An underwater vehicle hangs from one point. This piece takes the pull from the lifting stem and hands it to two upright aluminium plates.

Datum: the stem's axis and this piece's top face; x fore and aft, y athwart. The plates' inner faces are at y ±175. Each plate is 15 mm thick and 120 mm wide, with holes for M12 screws at x -38, 0 and 38, 25 mm below the top.

The stem is 49.8 mm thick, with a 96 mm collar that rests on top. Its M50 x 1.5 thread starts 49 mm below the collar and runs for 15 mm, for a nut 11 mm high. A plastic ring is held on top by M8 screws at (±38, ±140), which reach 13 mm in.

The lift is 47 kN, waves included. Sea air and seawater. Ten a year.

It is a short beam, loaded in the middle and held at both ends. The stem's thread asks for a depth close to 50 mm and the plates are 120 mm wide, so flat bar of 120 x 50 in 316, sawn to 350 mm, needs only holes.

The weakest section is at the 50 mm bore, where 70 mm of width remains: 47,000/2 x 175 / (70 x 50²/6) = 141 MPa, against a yield of 205.

Three M12 threads in each end, 24 mm deep, take the plates' screws. Each carries 7.8 kN in shear. They lie at half depth, the farthest from both faces.

The four M8 threads for the ring are 17 mm deep. They stand right over the outer M12 holes' line, but the M12 core holes end 29 mm in, just short of them. The piece is passivated after machining.

The model, in build123d:

```python
"""Crosshead."""

from math import acos, sin, tan
from build123d import *

UP = (0, 0, 1)
DOWN = (0, 0, -1)
STANDING = (Align.CENTER, Align.CENTER, Align.MIN)
SIDES = (-1, 1)  # port, starboard
PITCH = {3: 0.5, 4: 0.7, 5: 0.8, 6: 1, 8: 1.25, 10: 1.5, 12: 1.75, 16: 2}


def corners_of(x, y):
    return [(-x, -y), (x, -y), (x, y), (-x, y)]


def on_z(z, spots):
    return [(x, y, z) for x, y in spots]


def facing(point, way):
    return Plane(point, z_dir=way).location


def face_through(bends):
    """The face whose edge runs straight from bend to bend; a bend is (start, middle of its arc or None, end)."""
    edges = []
    for (start, middle, end), (following, _, _) in zip(bends, bends[1:] + bends[:1]):
        if (end - start).length > 1e-6:
            edges.append(Edge.make_three_point_arc(start, middle, end) if middle is not None else Edge.make_line(start, end))
        if (following - end).length > 1e-6:
            edges.append(Edge.make_line(end, following))
    return Face(Wire(edges))


def bend_at(before, corner, after):
    """A corner (x, y, size): a positive size is a radius, a negative one a chamfer."""
    at, size = Vector(*corner[:2]), corner[2] if len(corner) > 2 else 0
    if not size:
        return at, None, at
    back, on = (Vector(*before[:2]) - at).normalized(), (Vector(*after[:2]) - at).normalized()
    if size < 0:
        return at - back * size, None, at - on * size
    half = acos(back.dot(on)) / 2
    return at + back * (size / tan(half)), at + (back + on).normalized() * (size / sin(half) - size), at + on * (size / tan(half))


def outline(*corners):
    return face_through([bend_at(corners[k - 1], corner, corners[(k + 1) % len(corners)]) for k, corner in enumerate(corners)])


def window(x0, y0, x1, y1, r=0):
    return outline((x0, y0, r), (x1, y0, r), (x1, y1, r), (x0, y1, r))


def upward(sketch, z0, z1, mode=Mode.ADD):
    extrude(Pos(0, 0, z0) * sketch, amount=z1 - z0, dir=UP, mode=mode)


def holes(d, depth, way, mouths):
    with Locations(*[facing(mouth, way) for mouth in mouths]):
        Cylinder(d / 2, depth, align=STANDING, mode=Mode.SUBTRACT)


def tapped(size, depth, way, mouths, drilled=None):
    """A thread, coarse or (size, pitch), with its core hole three pitches deeper or as deep as drilled says."""
    d, pitch = size if isinstance(size, tuple) else (size, PITCH[size])
    holes(d - pitch, drilled or depth + 3 * pitch, way, mouths)
    holes(d, depth, way, mouths)


KEEL_IN = 175
CROSSHEAD_WIDTH = 120
CROSSHEAD_HEIGHT = 50
CROSSHEAD_SCREW_X = [-38, 0, 38]
RING_SCREWS = corners_of(38, 140)
FRAME_THREAD = 24
NUT_50 = (50, 1.5)

with BuildPart() as head:
    upward(window(-CROSSHEAD_WIDTH / 2, -KEEL_IN, CROSSHEAD_WIDTH / 2, KEEL_IN), -CROSSHEAD_HEIGHT, 0)
    holes(NUT_50[0], CROSSHEAD_HEIGHT, DOWN, [(0, 0, 0)])
    tapped(8, 17, DOWN, on_z(0, RING_SCREWS))
    for side in SIDES:
        tapped(12, FRAME_THREAD, (0, -side, 0), [(x, side * KEEL_IN, -CROSSHEAD_HEIGHT / 2) for x in CROSSHEAD_SCREW_X])

result = head.part
```
